This piece ties a lift carriage together at the rear and passes the screw's thrust into it: 680 N in work, 2000 N at peak.

Heights are from the robot's base with the lift down; x and y are from its axis, y to the rear. Two 10 mm side plates end at y 52, with M5 threads at x ±73, heights 130, 200 and 270. A top plate lies at height 294 and is screwed down at x ±45, y 57. Behind, at y 62, the nut's bracket has M5 threads at x ±36, heights 125 and 137. Two line clamps sit on the front, with M3 screws at x ±33 and ±64, height 175. Two fixed 15 mm rubber buffers hang above at x ±99, y 57. They end the upward travel on metal that lies at height 143 with the lift down, and share the peak thrust. Higher up, the carriage passes a 180 mm wide opening. A cover surrounds everything at radius 126.8. Make 200.

The faces at y 52 and 62 leave a 10 mm plate. I mill it from 6061-T6, with the top edge's threads drilled in a jig.

It is 156 mm wide, flush with the side plates, and so passes the opening with 12 mm to either side. Only below height 143 does it widen, into two ears that reach x ±106 under the buffers. An ear is 33 mm deep. With 1000 N at 21 mm from its root it bears 21 N m / 1815 mm³ = 12 MPa. The ears' outer corners stay 4 mm inside the cover, measured at their full thickness.

The nut bracket's screws go in from the front, in counterbores 5.4 mm deep, so their heads are out of the way. A window of 108 × 78 mm above the clamps saves about 0.2 kg of moving mass.

CAD program (OpenSCAD, mm):

```openscad
// Carriage back. x is the robot's, y runs up from height 110, and z runs forward from the rear face, which lies at the robot's y 62.

$fn = 96;
eps = 0.01;

// M5
M = 5;
PITCH = 0.8;  // ISO 261 coarse threads
CLEARANCE = 5.5;  // ISO 273 medium
COUNTERBORE = 9.5;

UPRIGHT_TOP = 470;
SEAT_X = 106;
BLOCK_H = 28;
STROKE = 300;
OVERTRAVEL = 2;
BUFFER_H = 25;
CLAMP_SCREWS = both(15.5);
CARRIAGE_CLAMP_X = 48.5;
CARRIAGE_CLAMP_Z = 175;
SIDE_T = 10;
SIDE_X = SEAT_X - BLOCK_H - SIDE_T;
BACK_Z = 110;
BACK_ROWS = [130, 200, 270];
EAR_X = 106;  // the back's two ears meet the buffers that hang above
EAR_R = 9;
TOP_Z = 294;
TOP_BACK_SCREWS = both(45);
NUT_BRACKET_T = 24;
NUT_Z = UPRIGHT_TOP - BUFFER_H - STROKE - OVERTRAVEL;  // top of the nut bracket and of the back's ears
NUT_BRACKET_SCREWS = grid(both(36), both(6, NUT_Z - NUT_BRACKET_T / 2));

half = SIDE_X + SIDE_T;
high = TOP_Z - BACK_Z;
ear = NUT_Z - BACK_Z;

function grid(xs, ys) = [for (x = xs, y = ys) [x, y]];

function both(size, middle = 0) = [middle - size, middle + size];

module outline() {
    offset(r = -EAR_R) offset(delta = EAR_R)
        polygon([
            [EAR_X, 0], [EAR_X, ear], [half, ear], [half, high],
            [-half, high], [-half, ear], [-EAR_X, ear], [-EAR_X, 0]
        ]);
}

module rectangle(xs, ys, r) {
    offset(r = r) offset(delta = -r)
        translate([xs[0], ys[0]])
            square([xs[1] - xs[0], ys[1] - ys[0]]);
}

// A hole down from the origin.
module drilled(d, depth) {
    translate([0, 0, -depth])
        cylinder(d = d, h = depth + eps);
}

// A blind thread; the tap drill runs on under it.
module tapped(depth) {
    drilled(M, depth);
    drilled(M - PITCH, depth + 2 * PITCH);
}

module cleared(depth) {
    drilled(CLEARANCE, depth);
}

module counterbored(sink, depth) {
    cleared(depth);
    drilled(COUNTERBORE, sink);
}

difference() {
    linear_extrude(SIDE_T) outline();

    translate([0, 0, -eps])
        linear_extrude(SIDE_T + 2 * eps)
            rectangle(both(54), [82, high - 24], 10);

    for (x = both(SIDE_X + SIDE_T / 2), z = BACK_ROWS)
        translate([x, z - BACK_Z, SIDE_T])
            cleared(SIDE_T + eps);

    for (p = NUT_BRACKET_SCREWS)
        translate([p[0], p[1] - BACK_Z, SIDE_T])
            counterbored(5.4, SIDE_T + eps);

    for (u = both(CARRIAGE_CLAMP_X), x = CLAMP_SCREWS)
        translate([x + u, CARRIAGE_CLAMP_Z - BACK_Z, SIDE_T])
            drilled(3, SIDE_T + eps);

    for (x = TOP_BACK_SCREWS)
        translate([x, high, SIDE_T / 2])
            rotate([-90, 0, 0])
                tapped(13);
}
```
